Between a robot's rotary feed-through and the gripper frame below it we need one joining part. x and y start at the feed-through's axis.

Above: a flat face 196 mm across with a spigot 100 mm in diameter and 6 high. A 10 mm dowel stands 10 proud at x = 80, y = 0. Six M12 threads, 26 deep, lie on a 160 mm circle at 30°, 90° and so on.

Below: two aluminium beams, 45 mm wide, running along y at x = ±105. Each has M8 threads in its top at y = ±130 and ±230.

The gripper must come back to the same place and angle after a change. If it jams, the drives can put 2,600 N m of tilt and 1,400 N m of twist through the joint. Fitters handle it with bare hands, and every gram counts against the payload. We need 1,200 a year.

The two hole patterns lie in parallel planes, so a flat plate joins them. I laser-cut it from 12 mm aluminium 6061-T6 and anodise it.

It measures 255 × 500 mm, flush with the outer sides of both beams. Tilt from one beam to the other puts 2,600 / 0.21 = 12.4 kN on each beam, or 3.1 kN on each of its four M8 screws. If only 260 mm of the plate's length works, bending over the 36 mm to the nearest M12 screws gives about 70 N/mm².

The centre hole is cut at 97 mm and bored to 100, because the spigot alone should centre the gripper. The dowel enters a milled slot 10.05 mm wide that points at the centre. It sets only the angle and can't fight the spigot.

Two openings of 140 × 80 mm between the beams save 0.6 kg. Rim and openings are broken 0.5 mm on both sides for the fitters' hands. Fingers reach the lower edge of the 100 mm bore too, and boring alone would leave it sharp, so it is also broken 0.5 mm.

CAD program (FreeCAD, mm):

```python
"""Adapter plate."""

import math
import FreeCAD as App
import Part
from FreeCAD import Vector

LEAD_IN = 0.8
EDGE_BREAK = 0.5  # on cut edges that a hand meets
SLOT_PLAY, SLOT_TRAVEL = 0.05, 1  # of a dowel in its slot: across it, and each way along it
CLEAR = {3: 3.4, 4: 4.5, 5: 5.5, 6: 6.6, 8: 9, 10: 11, 12: 13.5, 16: 17.5, 20: 22, 24: 30}


def polar(r, angle, centre=(0, 0)):
    return (centre[0] + r * math.cos(math.radians(angle)), centre[1] + r * math.sin(math.radians(angle)))


def circle_of(count, d, start=0, centre=(0, 0)):
    return [polar(d / 2, start + 360 * k / count, centre) for k in range(count)]


def grid(us, vs):
    return [(u, v) for u in us for v in vs]


def obround(start, end, r, height):
    """A prism on z = 0 with round ends of radius r about start and end."""
    a, b = Vector(*start, 0), Vector(*end, 0)
    along = (b - a).normalize() * r
    across = Vector(-along.y, along.x, 0)
    outline = [
        Part.LineSegment(a - across, b - across),
        Part.Arc(b - across, b + along, b + across),
        Part.LineSegment(b + across, a + across),
        Part.Arc(a + across, a - along, a - across),
    ]
    return Part.Face(Part.Wire([c.toShape() for c in outline])).extrude(Vector(0, 0, height))


def dowel_slot(at, d, height, centre=(0, 0)):
    """A pilot or a first dowel centres the joint. The slot points at that centre, so that its dowel sets nothing but the angle"""
    angle = math.degrees(math.atan2(at[1] - centre[1], at[0] - centre[0]))
    start, end = [polar(side * SLOT_TRAVEL, angle, at) for side in (-1, 1)]
    return obround(start, end, (d + SLOT_PLAY) / 2, height)


def holes(points, d, height):
    return [Part.makeCylinder(d / 2, height, Vector(*point, 0)) for point in points]


TOOL_CIRCLE = 160
TOOL_PILOT = 100
TOOL_DOWEL, *TOOL_THREADS = circle_of(12, TOOL_CIRCLE)
ADAPTER_T = 12
LONG_BEAMS = (-305, -105, 105, 305)
ADAPTER_SCREWS = grid(LONG_BEAMS[1:3], (-230, -130, 130, 230))
GRIPPER_SCREWS = TOOL_THREADS[::2]
GRIPPER_DOWEL = TOOL_DOWEL
GRIPPER_DOWEL_D = 10
ADAPTER_WINDOWS = [[(x, y) for x in (-30, 30)] for y in (-170, 170)]

# Plate with its windows, edges broken on both sides
plate = Part.makeBox(255, 500, ADAPTER_T, Vector(-127.5, -250, 0))
plate = plate.makeFillet(20, [e for e in plate.Edges if abs(e.CenterOfMass.z - ADAPTER_T / 2) < 0.01])
plate = plate.cut([obround(start, end, 40, ADAPTER_T) for start, end in ADAPTER_WINDOWS])
plate = plate.makeChamfer(EDGE_BREAK, [e for e in plate.Edges if abs(e.CenterOfMass.z - ADAPTER_T / 2) > 1])

# Pilot bore, with its lead-in on top and its edge broken below
r = TOOL_PILOT / 2
pilot = Part.Face(Part.makePolygon([
    Vector(0, 0, 0),
    Vector(r + EDGE_BREAK, 0, 0),
    Vector(r, 0, EDGE_BREAK),
    Vector(r, 0, ADAPTER_T - LEAD_IN),
    Vector(r + LEAD_IN, 0, ADAPTER_T),
    Vector(0, 0, ADAPTER_T),
    Vector(0, 0, 0),
])).revolve(Vector(0, 0, 0), Vector(0, 0, 1), 360)

result = plate.cut([
    pilot,
    dowel_slot(GRIPPER_DOWEL, GRIPPER_DOWEL_D, ADAPTER_T),
    *holes(GRIPPER_SCREWS, CLEAR[12], ADAPTER_T),
    *holes(ADAPTER_SCREWS, CLEAR[8], ADAPTER_T),
])
Part.show(result)
```
